- Holds a small servo motor in a robot's wrist and lets the fitter tension its toothed belt.
- Datum: the motor's axis. The motor is 40 mm square, with a pilot 30 mm across and 2.5 high and four M3 clearance holes on a 46 mm circle. It stands in a 44 mm square window in the wrist's wall, its face flush with the wall's front.
- The plate lies on the front of that wall, which has two M4 threads, 31 mm to either side of the axis.
- The belt leaves within 17° of the line through those threads. It needs about 2 mm of adjustment each way.
- Room: 86 mm along that line, 44 across. The chamber's wall rounds off the corners: 39 mm out from the axis, only 13 mm is left on one side of the line. The belt pulley begins 8.5 mm in front of the wall.
- Belt pull at peak torque is about 60 N, plus pretension.
- Two per robot, 800 a year.

The motor has clearance holes, so the plate itself holds the threads and the fitter has no nuts to hold. In 3 mm S235 an M3 thread gets six turns, and the motor's 2.5 mm pilot stays within the thickness. A cap screw head on top ends 7 mm above the wall, clear of the pulley at 8.5.

The plate is laser cut, tapped and zinc plated. Its centre hole is 30.4 mm for the pilot. Two slots, 4.5 mm wide, give the M4 screws 2 mm of travel each way. They run along the line of the threads and not along the belt. At 17° that costs under 5% of the travel and lets one plate serve belts of different slope.

The outline is a square round the motor that narrows to an ear at each slot, 78 by 42 mm in all, so it fits the chamber.

The model, in CadQuery:

```python
"""Wrist motor plate."""

import math
import cadquery as cq


def polar(radius, angle):
    return radius * math.cos(math.radians(angle)), radius * math.sin(math.radians(angle))


def both_sides(half):
    """An outline that is symmetric about its first axis, from one half."""
    return half + [(p[0], -p[1], *p[2:]) for p in reversed(half) if p[1]]


WRIST_SERVO = {"pilot": 30, "pcd": 46, "screw": 3}
WRIST_SLOT = 31
WRIST_PLATE_GAUGE = 3


def wrap(circles):
    """The outline of a band laid anticlockwise round circles (x, y, radius)."""
    spans = []
    for (ax, ay, ra), (bx, by, rb) in zip(circles, circles[1:] + circles[:1]):
        length = math.hypot(bx - ax, by - ay)
        normal = math.degrees(math.atan2(by - ay, bx - ax) - math.acos((ra - rb) / length))
        (ux, uy), (vx, vy) = polar(ra, normal), polar(rb, normal)
        spans.append(((ax + ux, ay + uy), (bx + vx, by + vy)))
    band = cq.Workplane("XY").moveTo(*spans[0][0])
    for (_, b), (c, _) in zip(spans, spans[1:] + spans[:1]):
        band = band.lineTo(*b).tangentArcPoint(c, relative=False)
    return band.close()


def motor_plate(servo, gauge, rim, slots, screw):
    """Carries a motor, and slides along X in two slots to tension its belt"""
    width = screw + 0.5
    return (
        wrap(rim)
        .extrude(gauge)
        .faces(">Z")
        .workplane(origin=(0, 0, gauge))
        .hole(servo["pilot"] + 2 * 0.2)
        .pushPoints(slots)
        .slot2D(4 + width, width)
        .cutThruAll()
        .polarArray(servo["pcd"] / 2, 45, 360, 4)
        .hole(servo["screw"])
    )


result = motor_plate(
    WRIST_SERVO,
    WRIST_PLATE_GAUGE,
    both_sides([(WRIST_SLOT + 2, 0, 6), (16, 16, 5), (-16, 16, 5), (-WRIST_SLOT - 2, 0, 6)]),
    [(-WRIST_SLOT, 0), (WRIST_SLOT, 0)],
    4,
)
```
